A floor-cleaning robot's wheel motors hang by their fixed axles in open-bottomed blocks. This piece closes a block and stops the axle from turning.

- Axle: 16 mm, horizontal, with a flat 7 mm below its centre along the block's full 30 mm.
- Block: 30 mm along the axle by 44 mm across it. Its underside lies 6 mm below the axle's centre, with two M6 threads from below, 15 mm each side of the axle.
- Each screw pulls with about 6 kN.
- Motor torque on the axle: 12 N m at peak.
- With the piece off, the wheel must drop straight out.
- The same piece also serves as a spacer under a third such block, where a plate hangs 15 mm below the underside on the same two screws.
- Splashes of wash water.
- 900 a year, three per robot.

The spacer's place fixes the thickness at 15 mm, so the question is whether that is enough as a clamp. Two screws press 12 kN onto the flat, midway between holes 30 mm apart: 12,000 × 30 / 4 = 90,000 N mm. A section of 30 × 15 mm has 1,125 mm³, which gives 80 MPa. Aluminium 6061-T6 carries that about three times over.

The flat is 7.7 mm wide. Before the axle can turn it must lift the clamp about the flat's edge, which takes 12 kN × 3.8 mm = 46 N m against 12.

The block ends 1 mm above the flat, so the clamp bears on the axle and never on the block. It covers the block's 30 × 44 mm face and has two plain 6.6 mm holes. That makes it a length of flat bar, sawn off and drilled in a jig, with nothing to mill and no wrong way round.

CAD program (build123d, mm):

```python
"""Axle clamp. Two screws draw it onto the axle's flat; with it off, the wheel drops out. A third one spaces the cleaning head from its block.
The origin is the clamp's middle; its x runs along the axle, its y up, and its z across the axle, from screw to screw."""

from build123d import *

SIDES = (1, -1)  # left, right
CUT = Mode.SUBTRACT
CLEAR = {3: 3.4, 4: 4.5, 5: 5.5, 6: 6.6}  # ISO 273 medium
BLOCK_T = 30
BLOCK_LEG = 44
CLAMP_T = 15
CLAMP_SCREW_Y = 15


def facing(point, way):
    """A place whose z axis points that way."""
    return Location(Plane(origin=point, z_dir=way))


def slab(length, width, z0, z1, x=0, y=0, mode=Mode.ADD):
    with Locations((x, y, (z0 + z1) / 2)):
        Box(length, width, abs(z1 - z0), mode=mode)


def bores(d, places, depth=16):
    """Holes square through a wall, at places that face out of it."""
    with Locations(*places):
        Cylinder(d / 2, depth, mode=CUT)


CLAMP_HOLES = [facing((0, CLAMP_T / 2, s * CLAMP_SCREW_Y), (0, 1, 0)) for s in SIDES]

with BuildPart() as clamp:
    slab(BLOCK_T, CLAMP_T, -BLOCK_LEG / 2, BLOCK_LEG / 2)
    bores(CLEAR[6], CLAMP_HOLES, 2 * CLAMP_T)

result = clamp.part
```
